A scrubbing roller in a floor robot is drawn out sideways for cleaning. We need the removable piece that closes that end and carries the roller's free end. Take the roller's axis as zero.

The end plate's opening runs from 39 ahead to 40 behind and up to 42.5 above. M5 nuts sit in the plate at 53 above, 28 ahead and 28 behind. The roller's bearing stub is held on the axis by an M5 screw. A rubber skirt, 42 wide and 26 high, is glued outside, centred 1 behind and 19 below.

With its bristles bent, the axis comes down to 30.5 above the floor. The load is about 20 N upward at the stub's bearing, whose middle is 10.5 inward of the cover, plus light end thrust. Everything is wet with detergent. Cleaners take it off by hand. We build 1,500 a year.

Nothing here needs depth, so the cover is a flat plate, laser cut from 2.66 mm 304 stainless and powder coated. It covers the opening from 43 ahead to 41 behind the axis and reaches 62 above, past the nuts.

Three 5.5 mm holes do the work: two for thumb screws and one for the stub. The stub hangs 53 mm below the screws, so thickness matters for end thrust. At 10 N the plate bends by about 0.02 mm. The 20 N upward load acts 10.5 mm inward of the plate, or 11.8 mm from the middle of its thickness. That moment of about 0.24 N m bends the plate by about 0.01 mm and hardly counts.

The lower edge ends 22 mm under the axis. That leaves 8.5 mm to the floor with the bristles bent, and the rubber skirt closes most of what remains. The front lower corner is cut off at a slant, and all corners are rounded because wet hands hold this piece. Round corners alone would leave the laser-cut edges square and sharp, so all of them, on both faces and round the holes, are broken by 0.3 mm before the plate is coated.

The part in build123d (millimetres):

```python
"""Scrub cover. x runs from the robot's middle toward the cover's outside, y rearward from the roller's axis, and z up from the floor; the axis is at z = 53, with the roller raised."""

import math
from build123d import *

SHEET = 2.66
CLEAR = {3: 3.4, 4: 4.5, 5: 5.5, 6: 6.6}  # clearance holes
DECK_CLEAR = 18  # the decks are drawn with their bristles so far over the floor
DECKS = {"sweep": dict(y=-200, hood=(-40, 84), knobs=(-28, 28)), "scrub": dict(y=145, hood=(-42, 42), knobs=(-28, 28))}
ROLLER_D = 70
HOOD_X = (-250, 274)
COVER_Z = 31
ARCH_Z = 115
ROLLER_Z = DECK_CLEAR + ROLLER_D / 2
COVER_X = HOOD_X[1] + SHEET
KNOB_Z = 106
EDGE_BREAK = 0.3  # on all cut edges, before coating: wet hands hold this piece


def side(x):
    """Sketched in y and z; it faces +x."""
    return Plane.YZ.offset(x)


def outline(*corners):
    """A face through corners (u, v) or (u, v, radius)."""
    spots = [Vector(c[0], c[1]) for c in corners]
    ends, edges = [], []
    for k, (corner, p) in enumerate(zip(corners, spots)):
        a, b = (spots[k - 1] - p).normalized(), (spots[(k + 1) % len(spots)] - p).normalized()
        r, half = corner[2] if len(corner) > 2 else 0, math.radians(a.get_angle(b)) / 2
        ends.append((p + a * (r / math.tan(half)), p + b * (r / math.tan(half))))
        if r:
            edges.append(Edge.make_three_point_arc(ends[-1][0], p + (a + b).normalized() * (r / math.sin(half) - r), ends[-1][1]))
    edges += [Edge.make_line(ends[k - 1][1], ends[k][0]) for k in range(len(ends))]
    face = Face(Wire.combine(edges)[0])
    return face if face.normal_at().Z > 0 else -face


def prism(plane, face, length, taper=0, both=False, mode=Mode.ADD):
    """Feature: a face, sketched on a plane and extruded."""
    with BuildSketch(plane) as sketch:
        add(face)
    extrude(sketch.sketch, amount=length, taper=taper, both=both, dir=plane.z_dir, mode=mode)


def rounds(plane, places, d, length, taper=0, mode=Mode.ADD):
    """Feature: round bosses, standing on a plane."""
    with BuildSketch(plane) as sketch:
        with Locations(*places):
            Circle(d / 2)
    extrude(sketch.sketch, amount=length, taper=taper, dir=plane.z_dir, mode=mode)


def holes(plane, places, d, length=None):
    """Feature: holes from a plane, so far along its normal; without a length, through all."""
    rounds(plane if length else plane.offset(-800), places, d, length or 1600, mode=Mode.SUBTRACT)


deck = DECKS["scrub"]
lower_edge = [(-43, 42, 4), (-22, COVER_Z, 6), (41, COVER_Z, 4)]

with BuildPart() as cover:
    prism(side(COVER_X), outline(*lower_edge, (lower_edge[-1][0], ARCH_Z, 8), (lower_edge[0][0], ARCH_Z, 8)), SHEET)
    holes(side(0), [(y, KNOB_Z) for y in deck["knobs"]] + [(0, ROLLER_Z)], CLEAR[5])
    chamfer([e for f in cover.faces().filter_by(Axis.X) for e in f.edges()], EDGE_BREAK)

result = cover.part
```
